Thumbs work the throttle of a walking-driven truck by a lever at each side of the tiller's head. Datum: the throttle shaft's axis, and the head's centre line.

- The shaft is 8 mm thick with two flats 6.5 mm apart, which face up and down when the throttle is at rest. The flats start 31 mm from the centre line, and the shaft runs on into the handle.
- Room along the shaft: 30 mm (side of the head) to 51 mm (start of the handle).
- The handle is 42 mm high at the shaft. Above it, the lever may reach outward over the handle, to meet the thumb.
- It turns 25° each way from upright, and must not slip on the shaft.
- Thumb force: up to 50 N.
- No sharp edges; it should stand out by its colour.
- Indoors, bare or gloved hands. 300 a year, left and right together.

At 300 a year a second mould would be hard to justify, so the lever is symmetrical front to back: turned half round, the same piece fits the other side.

It is a hollow PC-ABS shell, orange throughout, with 2.5 mm walls and its open side toward the head. It fills 31 to 50 mm along the shaft, which leaves 1 mm at each end. The body is round about the shaft, with 23 mm radius, and narrows upward to a 9 mm radius at 42 mm.

A lip reaches out over the handle to 61 mm, where the thumb lies. It is about 3.8 mm thick at its root; 50 N at its end bends it with about 10 MPa. The edges round its two faces lie right under the thumb, and square ones would miss the need for no sharp edges, so they are rounded by 1 mm; the lip is nearly 3 mm thick at its end, which leaves room for that. The outer corners of its outline are rounded by 3 mm or more.

Inside, a boss holds the flatted bore. Draft narrows it from 6.95 to 6.55 mm across the flats, so it centres on the shaft at its outer end, and glue fills the rest.

The model, in CadQuery:

```python
"""Throttle wing."""

import math
import cadquery as cq

WING_X = (31, 50)
THIN_SHELL = 2.5
DRAFT = 1
RIB_DRAFT = 0.6

inner, outer = WING_X


def lobes(workplane, low, high):
    """The outline drawn tight round two circles of these radii, 42 apart."""
    s = (low - high) / 42
    c = math.sqrt(1 - s**2)
    return (
        workplane.moveTo(-low * c, low * s)
        .threePointArc((0, -low), (low * c, low * s))
        .lineTo(high * c, 42 + high * s)
        .threePointArc((0, 42 + high), (-high * c, 42 + high * s))
        .close()
    )


def drafted_lobes(low, high, length):
    """The lobes raised from the wing's inner side, narrowing by the draft."""
    inset = length * math.tan(math.radians(DRAFT))
    base = lobes(cq.Workplane("YZ", origin=(inner, 0, 0)), low, high)
    return lobes(base.workplane(offset=length), low - inset, high - inset).loft(ruled=True)


def throttle_wing():
    """The right wing, about the grip's axis; turned half round it is the left one."""
    length = outer - inner
    skin = drafted_lobes(23, 9, length).faces(">X").edges().fillet(3)

    thumb = (
        cq.Workplane("XZ")
        .polyline([(outer - 3, 24), (outer + 5, 25), (outer + 12, 38), (outer + 8, 47), (outer - 3, 48)])
        .close()
        .extrude(2, both=True)
    )
    for x, z, r in [(outer + 5, 25, 3), (outer + 12, 38, 6), (outer + 8, 47, 3)]:
        thumb = thumb.edges(cq.selectors.NearestToPointSelector((x, 0, z))).fillet(r)
    wedge = (
        cq.Workplane("XY", origin=(0, 0, 20))
        .polyline([(outer - 3, -2), (outer + 13, -1.4), (outer + 13, 1.4), (outer - 3, 2)])
        .close()
        .extrude(30)
    )
    thumb = (
        thumb.intersect(wedge)
        .edges()
        .filter(lambda e: abs(e.Center().y) > 1 and e.Center().x > outer - 2)
        .fillet(1)  # the thumb pushes on these
    )

    room = drafted_lobes(23 - THIN_SHELL, 9 - THIN_SHELL, length - THIN_SHELL).faces(">X").edges().fillet(1)
    start, along = cq.Vector(inner, 0, 0), cq.Vector(1, 0, 0)
    boss = cq.Solid.makeCone(6, 6 + length * math.tan(math.radians(DRAFT)), length, start, along)
    room = room.cut(cq.Workplane(obj=boss))

    bore_round = cq.Solid.makeCone(4.23, 4.23 - length * math.tan(math.radians(RIB_DRAFT)), length, start, along)
    bore = (
        cq.Workplane("YZ", origin=(inner, 0, 0))
        .rect(10, 6.95)
        .extrude(length, taper=RIB_DRAFT)
        .intersect(cq.Workplane(obj=bore_round))
    )

    return skin.union(thumb).cut(room).cut(bore)


result = throttle_wing()
```
